Steel pipe lies on rollers in the head of a stand, so that a welder can turn it by hand. Design the roller.

Datum: the axle's centre, midway between two fixed plates 42 mm apart.
- A bought sintered bush, 12.7 mm bore, 15.9 mm outside and 31.75 mm long, is pressed in and turns on the fixed axle. It needs support over its whole length.
- Steel spacers, 25 mm in diameter, stand on each side.
- Pipe of 114 to 914 mm runs on the rim, parallel to the axle, with up to 10.5 kN.
- A fixed plate is 56.6 mm from the axle's centre. The next roller's axle is 127 mm away.
- Grit, weld spatter and damp hands.
- Four per stand, 4,000 a year.

A large rim makes turning easy: bush friction acts at 6.4 mm radius and the pipe at 50.8 mm, so the drag at the pipe is an eighth of that at the bush. A 101.6 mm rim still clears the fixed plate by nearly 6 mm.

I saw the blanks from bright C45 bar, harder than structural steel, and keep the bar's drawn skin as the rim. Each side is then turned and the bush's seat reamed to 15.9 mm.

The rim is 25.4 mm wide. A 25 mm hub on each side brings the length at the bore to 31.75 mm, so the bush is backed from end to end and the spacers meet a face of their own size. Turning the sides down to hubs also keeps the rim clear of the plates. A 1 mm fillet joins hub and side, and 0.5 mm chamfers break the other edges. Zinc plating keeps off rust where paint would wear away.

The model, in CadQuery:

```python
"""Roller. On each side a hub, as large as a spacer, backs the end of the bush."""

import cadquery as cq

INCH = 25.4
ROLLER_D, ROLLER_W, ROLLER_CHAMFER, ROLLER_FILLET = 4 * INCH, INCH, 0.5, 1
BUSH_D = 0.625 * INCH
BUSH_L = 1.25 * INCH
SPACER_D = 25

hub = cq.Workplane("XY").cylinder(BUSH_L, SPACER_D / 2)

roller = (
    cq.Workplane("XY")
    .cylinder(ROLLER_W, ROLLER_D / 2)
    .edges("%CIRCLE")
    .chamfer(ROLLER_CHAMFER)
    .union(hub)
    .faces(">Z")
    .workplane()
    .hole(BUSH_D)
)

# both edges of each end face: the bore and the hub
roller = roller.faces("<Z or >Z").edges("%CIRCLE").chamfer(ROLLER_CHAMFER)

# the corners between the hubs and the sides of the roller
roller = (
    roller.edges("%CIRCLE")
    .filter(
        lambda e: abs(e.radius() - SPACER_D / 2) < 0.01
        and abs(abs(e.Center().z) - ROLLER_W / 2) < 0.01
    )
    .fillet(ROLLER_FILLET)
)

result = roller
```
